- Closes the rear of a robot's elbow housing over its drive electronics, and comes off for service.
- Datum: the crossing of the housing's barrel and neck axes. The barrel's outside radius is 64.5 mm there and falls to 54.5 mm at 70 mm behind it.
- The housing ends in a slanted face, 31° off square to the barrel. It starts 6 mm in front of the datum on the side away from the neck and runs back toward the neck. As-cast edges stray by about 1.5 mm.
- In that face runs a groove 2.5 mm wide and 3.4 mm deep, its middle 4.3 to 5.4 mm inside the edge. A 3 mm foam gasket in it must be squeezed to 2.2 mm.
- Two posts with M4 threads stand 42 mm either side of the barrel axis, tips 56 mm behind the datum.
- Cables loop to 63 mm behind the datum.
- 25 mbar inside, water jets outside, explosive gas around: no static charge, flame-retardant. 300 a year.

The pressure pushes with only about 30 N, square to the slanted rim (2500 Pa on a 57 mm radius, over cos 31°), so sealing and shape decide this part, and plastic is strong enough. I mould it in PC-ABS V0, in an antistatic grade. The slanted rim would be slow to mill, and the shape leaves a two-plate tool without slides.

The rim lies directly on the housing. A tongue 2.2 mm wide and 1.2 mm high enters the groove: it locates the cover and leaves 3.4 − 1.2 = 2.2 mm for the gasket, however hard the screws are pulled.

The wall is 3 mm, thicker toward the rim to carry the tongue, and 1.8 mm round the screw wells, where more would leave sink marks. The outside lies 0.8 mm inside the cast line, which keeps the rim thin.

The back is 70 mm behind the datum, clear of the cables. The screws sit in two wells that run out through the sides as notches. Their 6.1 mm holes take bonded metal sleeves, so the plastic carries no preload. The sleeves' epoxy seals the holes, and a bonded seal under each screw's head, 7 mm across and 1 mm thick, closes the sleeve's bore.

CAD program (CadQuery, mm):

```python
"""Elbow cover."""

import cadquery as cq
from math import cos, radians, sin, tan

BOND = 0.05  # what a bonded shaft is smaller than its bore


def polar(radius, angle):
    return radius * cos(radians(angle)), radius * sin(radians(angle))


TONGUE = (2.2, 1.2)
SEAL_INSET = (4.3, 5.4)  # from the outside to the groove's middle, at the cover's tip and at the neck, where the groove leans outward; the land of 3 is twice what the cast skin strays
COVER_WALL, COVER_STEP = 3, 0.8  # the cover lies so far inside the cast skin, which keeps its rim thin
LIMITER = (COVER_WALL + 0.2, 1)  # the sleeve under each cover screw: its length under the flange, and the flange
SPREADER = 3


class Elbow:
    """A named set of sizes."""

    face = 75
    rim = 59.5
    belly = 64.5
    back = 70
    tail = 54.5
    tip = 6
    slant = 31
    sleeve = (6, 7.5)
    ledge = -18
    post_y = 42
    post = (4, 35)


def barrel_radius(m, x):
    return m.belly - (m.belly - m.rim) * (x / m.face) ** 2 if x > 0 else m.belly - (m.belly - m.tail) * (x / m.back) ** 2


def seam_plane(m):
    """The slanted face that the cover lies on; its z points into the cover."""
    return cq.Plane(origin=(m.tip, 0, -m.belly), xDir=(0, -1, 0), normal=(-cos(radians(m.slant)), 0, -sin(radians(m.slant))))


def post_places(m):
    return [(m.post_y, 0), (-m.post_y, 0)]


def cover_seat(m):
    """x of the floor that a cover screw's sleeve holds."""
    return m.ledge - SPREADER - m.post[1] - LIMITER[0]


def cover_body(m, wall=0):
    """The cover's whole barrel; it carries on the housing's line and tapers to its back."""
    start = m.tip + 6
    front, middle = [(x, barrel_radius(m, x) - COVER_STEP - wall) for x in (start, -m.back / 2)]
    outline = (
        cq.Sketch()
        .arc(front, middle, (wall - m.back, m.tail - COVER_STEP - 0.7 * wall))
        .segment((wall - m.back, 0.0))
        .segment((start, 0.0))
        .close()
        .assemble()
        .vertices("<X and (not <Y)")
        .fillet(m.belly / 10 - wall)
    )
    return cq.Workplane("XZ").placeSketch(outline).revolve(360, (0, 0, 0), (1, 0, 0))


def cover_wells(m, wall=0):
    """The screw wells, which run out as notches in the cover's back edge; with a wall, the bosses round them."""
    floor = cq.Plane(origin=(cover_seat(m) + (COVER_WALL if wall else 0), 0, 0), xDir=(0, -1, 0), normal=(-1, 0, 0))
    width = m.sleeve[1] + 0.8 + 2 * wall
    notch = m.belly - m.post_y
    middle = m.post_y + notch / 2
    wells = (
        cq.Workplane(floor)
        .pushPoints([(middle, 0), (-middle, 0)])
        .slot2D(notch + width, width)
        .extrude(m.back + cover_seat(m) + COVER_WALL, taper=-1)
    )
    if not wall:
        screws = cq.Workplane(floor).pushPoints(post_places(m)).circle(m.sleeve[0] / 2 + BOND).extrude(-COVER_WALL)
        wells = wells.union(screws)
    return wells


def cover_room(m):
    """The cover's inside; the wall grows toward the rim, to carry the tongue."""
    plane = seam_plane(m)
    rim = [plane.toWorldCoords(at) for at in seal_line(m, -TONGUE[0] / 2 - 0.1)]
    ends = []
    for run in (-5, m.back + 10):
        taper = 1 - run * tan(radians(1)) / m.belly
        ends.append(smooth([cq.Vector(at.x - run, at.y * taper, at.z * taper) for at in rim]))
    return cover_body(m, COVER_WALL).intersect(cq.Solid.makeLoft(ends, True)).cut(cover_wells(m, 0.6 * COVER_WALL))


def tongue(m):
    """Locates the cover in the housing's groove and presses the gasket; each flank stands square to the seam or leans to leave the mould."""
    (width, height), plane = TONGUE, seam_plane(m)
    pull = plane.toLocalCoords(plane.origin + cq.Vector(height / cos(radians(m.slant)), 0, 0))
    walls = []
    for side in (1, -1):
        root = seal_line(m, side * width / 2)
        tip = [at - out * (side * (0.1 + max(0, -side * out.dot(pull)))) + cq.Vector(0, 0, -height) for at, out in zip(root, seal_normals(m))]
        walls.append(cq.Solid.makeLoft([smooth(root), smooth(tip)], True))
    return cq.Workplane(obj=walls[0].cut(walls[1]).moved(plane.location))


def seam_outline(m, inset, more=0, count=24):
    """Points round the slanted seam, in its own plane, so far inside the barrel, and by `more` further at the neck."""
    plane = seam_plane(m)
    points = []
    for k in range(count):
        y, z = polar(1, 360 * k / count)
        x = m.tip
        for _ in range(20):
            radius = barrel_radius(m, x) - inset - more * ((1 + z) / 2) ** 2
            x = m.tip - (radius * z + m.belly) * tan(radians(m.slant))
        spot = plane.toLocalCoords(cq.Vector(x, radius * y, radius * z))
        points.append((spot.x, spot.y))
    return points


def seal_middle(m):
    return [cq.Vector(x, y, 0) for x, y in seam_outline(m, SEAL_INSET[0], SEAL_INSET[1] - SEAL_INSET[0], 48)]


def seal_normals(m):
    line = seal_middle(m)
    return [cq.Vector(0, 0, 1).cross(after - before).normalized() for before, after in zip(line[-1:] + line[:-1], line[1:] + line[:1])]


def seal_line(m, offset=0):
    """Points round the gasket's groove, in the seam's plane, so far outside its middle."""
    return [at + out * offset for at, out in zip(seal_middle(m), seal_normals(m))]


def smooth(points):
    return cq.Wire.assembleEdges([cq.Edge.makeSpline(points, periodic=True, parameters=list(range(len(points) + 1)))])


m = Elbow

cover_side = cq.Workplane(seam_plane(m)).rect(400, 400).extrude(200)

result = (
    cover_body(m)
    .cut(cover_room(m))
    .intersect(cover_side)
    .union(tongue(m))
    .cut(cover_wells(m))
)
```
